The front dampers of our 1/10-scale car need a piston rod. Measure from the centre of the lower ball joint, along the rod.

The ball joint's nylon shank is threaded M3 from 7 to 15 mm; at least 6 mm of thread should be engaged. The piston is 4 mm thick, with its lower face at 50 mm. It has an M2 thread through it, with a 2.2 mm counterbore 1.2 mm deep at its lower face, and must be screwed up tight. In between, the rod slides through a guide with a 3.1 mm bore and two O-rings for 3 mm rods. It is pushed through them from the piston's end of the damper, ball-joint end first.

The stroke is 22.5 mm, in silicone oil, with grit outside. A landing may put 86 N on the rod. We need 40 a year.

Seals and ball joint both want 3 mm, so I start from bright bar of that size in stainless 303, which turns easily and won't rust where grit meets the seals. Polishing spares the O-rings.

The rod is 46 mm long. Its lower 7 mm is threaded M3, and that end is bevelled so that it opens the seals. The bevel alone won't save them, as the thread behind it goes through them too and its crests can nick them: polish the crests blunt, and oil the thread before the rod is pushed through. At the top a shoulder steps down to a 2 mm stud, 4 mm long. The piston is tightened against this shoulder, which takes the load as the damper closes. On the way out the stud pulls; even the full 86 N gives only about 48 MPa in the M2 core. The thread stops 1 mm short of the shoulder, and the piston's counterbore takes this run-out.

The model, in CadQuery:

```python
"""Front damper rod. z = 0 is its lower end, 8 mm above the ball joint's centre; +z points to the piston."""

import cadquery as cq

DAMPER_ROD = {"Front": 46, "Rear": 50}
PISTON = 4
PISTON_THREAD = (2, 0.4)


def damper_rod_profile(end):
    """The piston is screwed tight against the shoulder at the upper end."""
    length, stud = DAMPER_ROD[end], PISTON_THREAD[0] / 2
    return [(0, 0), (1.1, 0), (1.5, 0.4), (1.5, length - PISTON), (stud, length - PISTON), (stud, length - 0.3), (stud - 0.3, length), (0, length)]


end = "Front"
profile = damper_rod_profile(end)

result = cq.Workplane("XZ").polyline(profile).close().revolve(360, (0, 0, 0), (0, 1, 0))
```
